- Drives one axis of a painting robot's wrist. Stations in mm from the rear face of the ring gear that it turns.
- Ring gear: 90 teeth, module 1.5, 20°, from 0 to 22; centre distance 82.5; ratio 4.5:1.
- Two more ring gears of the same size, 138 across, turn about the same axis, from −30 to −8 and from 24 to 46. Shaft, spring and pin must clear them.
- From 0 to 6 a loose, sprung twin gear with a 20 bore runs on this shaft instead. Its 14 wide spring lies behind it, held to the shaft by a 4 × 8 pin at −7.2. It presses the twin against the ring gear's other flanks with 4.4 N m.
- Bearings: a ball bearing 17 × 30 × 7 from −53 to −46, and a 10 mm needle bearing from 50 to 60.
- The drive comes through a sliding spline hub, JIS D 2001 16 × 30 × 0.5, from −61 to −91, with a funnel at its mouth. It is joined blind.
- Torque 26 N m, peak 40; up to 700 rpm; grease.
- 600 a year.

The ratio and centre distance call for 20 teeth of module 1.5, a pinion only 33 mm across. I make gear and shaft in one piece, since a hub and key would leave little metal under the teeth.

At the 40 N m peak the teeth also bear the 4.4 N m of the twin's spring, so the tooth force is 44.4 / 0.015 = 2,960 N. On 16 mm of engaged width the root sees about 385 MPa, so the steel is 16MnCr5, hobbed and case-hardened. The thinnest part under torque, the 14 mm neck beside the spline, sees 74 MPa.

The teeth run from 6 to 23 mm and leave the first 6 mm to the twin. That gear rides on a ground seat of 19.96 mm, which its spring surrounds. A 4 mm hole there takes the spring's pin.

Ahead of the teeth a 23 mm collar lies below their roots, so the hob runs out freely. It passes the next ring gear with 2 mm to spare. The tail ends in a chamfered 14 mm nose, 6 mm ahead of the spline, which finds the funnel before the splines meet.

The model, in CadQuery:

```python
"""Bend pinion. The rear face of its ring gear, the brief's zero, lies at z = -200; +z points to the needle bearing."""

import math
import cadquery as cq

DRILL_POINT = 118
REAM_STOCK = 0.25
BREAK = 0.5
PRESSURE_ANGLE, WRIST_BACKLASH = 20, 0.03  # each wheel's play in modules in the wrist, where scissors gears take it up
WRIST_MODULE = 1.5
WRIST_TEETH = 20
RING_WIDTH = 22
SPLINE_MODULE, SPLINE_TEETH, SPLINE_SHIFT = 0.5, 30, 0.8  # JIS D 2001 16 x 30 x 0.5; the hob cuts a deeper root
SPLINE_TIP, SPLINE_ROOT, SPLINE_HUB, SPLINE_PLAY = 15.9, 14.55, (15, 16), 0.04
SCISSORS_WIDTH, SCISSORS_BORE, SCISSORS_PLAY = 6, 20, 0.04
SCISSORS_PIN, SCISSORS_PIN_ANGLE = (4, 8), -45
C_SPRING_T, C_SPRING_WIDTH, C_SPRING_FLOAT = 2, 14, 0.2
RING_Z = -200  # rear face of the ring gear
GEAR_ROOM = -150
NECK_WALL = -258
NEEDLE = (10, 14, 10)
PINION_BEARING = (17, 30, 7)
PINION_SHOULDER, PINION_COLLAR = NECK_WALL + 12, 23
TAIL_SHOULDER, TAIL_SPLINE, TAIL_END = NECK_WALL - 2, (NECK_WALL - 30, NECK_WALL - 12), NECK_WALL - 36
TAIL_D, TAIL_POINT = 14, 2  # a pinion's pointed nose finds the coupling's funnel before the splines meet
PINION_TEETH = (RING_Z + SCISSORS_WIDTH, RING_Z + RING_WIDTH + 1)  # from and to; the scissors gear runs on the rest of the ring gear's width


def tip_r(module, teeth):
    return module * (teeth + 2) / 2


def wrist_pinion_outline():
    (low, high), r, (rear, front) = PINION_TEETH, tip_r(WRIST_MODULE, WRIST_TEETH), TAIL_SPLINE
    tail, spline, journal, seat, collar = (d / 2 for d in (TAIL_D, SPLINE_TIP, PINION_BEARING[0], SCISSORS_BORE - SCISSORS_PLAY, PINION_COLLAR))
    return [(0, TAIL_END), (tail, TAIL_END, TAIL_POINT), (tail, rear), (spline, rear, BREAK), (spline, front), (tail, front), (tail, TAIL_SHOULDER), (journal, TAIL_SHOULDER, BREAK),
            (journal, PINION_SHOULDER), (seat, PINION_SHOULDER, BREAK), (seat, low), (r, low, BREAK), (r, high, BREAK), (collar, high), (collar, GEAR_ROOM - 0.2),
            (NEEDLE[0] / 2, GEAR_ROOM - 0.2), (NEEDLE[0] / 2, GEAR_ROOM + NEEDLE[2], BREAK), (0, GEAR_ROOM + NEEDLE[2])]


def spun(points):
    """A closed outline through (radius, z) or (radius, z, chamfer), turned about z."""
    outline = []
    for i, (u, v, *corner) in enumerate(points):
        if not corner:
            outline.append((u, v))
            continue
        for a, b, *_ in (points[i - 1], points[i + 1]):
            t = corner[0] / math.hypot(a - u, b - v)
            outline.append((u + t * (a - u), v + t * (b - v)))
    return cq.Workplane("XZ").polyline(outline).close().revolve(360, (0, 0, 0), (0, 1, 0))


def spring_pin_hole():
    """A hole reamed to the drill's point, square to the scissors gear's seat."""
    size, depth = SCISSORS_PIN[0], SCISSORS_PIN[1] - C_SPRING_T
    d = size - REAM_STOCK
    point = d / 2 / math.tan(math.radians(DRILL_POINT / 2))
    tool = spun([(0, 0.2), (size / 2, 0.2), (size / 2, -depth), (d / 2, -depth), (0, -depth - point)])
    return (
        tool.rotate((0, 0, 0), (0, 1, 0), 90)
        .translate((SCISSORS_BORE / 2, 0, RING_Z - C_SPRING_FLOAT - C_SPRING_WIDTH / 2))
        .rotate((0, 0, 0), (0, 0, 1), SCISSORS_PIN_ANGLE)
    )


def half_tooth(module, teeth, r, play, shift=0):
    """Half the angle that an involute tooth takes at a radius."""
    angle = math.radians(PRESSURE_ANGLE)
    pitch, thick = module * teeth / 2, module * (math.pi / 2 + 2 * shift * math.tan(angle)) - play

    def involute(radius):
        a = math.acos(min(pitch * math.cos(angle) / radius, 1))
        return math.tan(a) - a

    return thick / 2 / pitch + involute(pitch) - involute(r)


def spline_points(inner_d, outer_d, play=0):
    """The corners of the drive shafts' spline between two diameters; a tooth stands on +x."""
    radii = [inner_d / 2, SPLINE_HUB[0] / 2 + 0.1, (SPLINE_HUB[0] + SPLINE_HUB[1]) / 4, outer_d / 2]
    flank = [(r, half_tooth(SPLINE_MODULE, SPLINE_TEETH, r, play, SPLINE_SHIFT)) for r in radii]
    tooth = [(r, -a) for r, a in flank] + flank[::-1]
    return [(r * math.cos(a + k * math.tau / SPLINE_TEETH), r * math.sin(a + k * math.tau / SPLINE_TEETH)) for k in range(SPLINE_TEETH) for r, a in tooth]


def spline_gaps(z0, z1):
    return (
        cq.Workplane("XY", origin=(0, 0, z0))
        .circle(SPLINE_TIP / 2 + 1)
        .polyline(spline_points(SPLINE_ROOT, SPLINE_HUB[1], SPLINE_PLAY))
        .close()
        .extrude(z1 - z0)
    )


def tooth_gaps(module, teeth, z0, z1, play):
    """All that a hob takes from a blank; a tooth stands on +x."""
    root, tip = module * (teeth / 2 - 1.25), tip_r(module, teeth) + 0.1
    start = max(root, module * teeth / 2 * math.cos(math.radians(PRESSURE_ANGLE)))
    middle = (2 * start + tip) / 3

    def at(r, side, k):
        a = k * math.tau / teeth + side * half_tooth(module, teeth, r, play * module)
        return r * math.cos(a), r * math.sin(a)

    gaps = cq.Workplane("XY", origin=(0, 0, z0)).circle(tip + module).moveTo(*at(root, -1, 0))
    for k in range(teeth):
        if k:
            gaps = gaps.lineTo(*at(root, -1, k))
        if root < start:
            gaps = gaps.lineTo(*at(start, -1, k))
        gaps = (
            gaps.threePointArc(at(middle, -1, k), at(tip, -1, k))
            .lineTo(*at(tip, 1, k))
            .threePointArc(at(middle, 1, k), at(start, 1, k))
        )
        if root < start:
            gaps = gaps.lineTo(*at(root, 1, k))
    return gaps.close().extrude(z1 - z0)


result = (
    spun(wrist_pinion_outline())
    .cut(tooth_gaps(WRIST_MODULE, WRIST_TEETH, *PINION_TEETH, WRIST_BACKLASH))
    .cut(spline_gaps(*TAIL_SPLINE))
    .cut(spring_pin_hole())
)
```
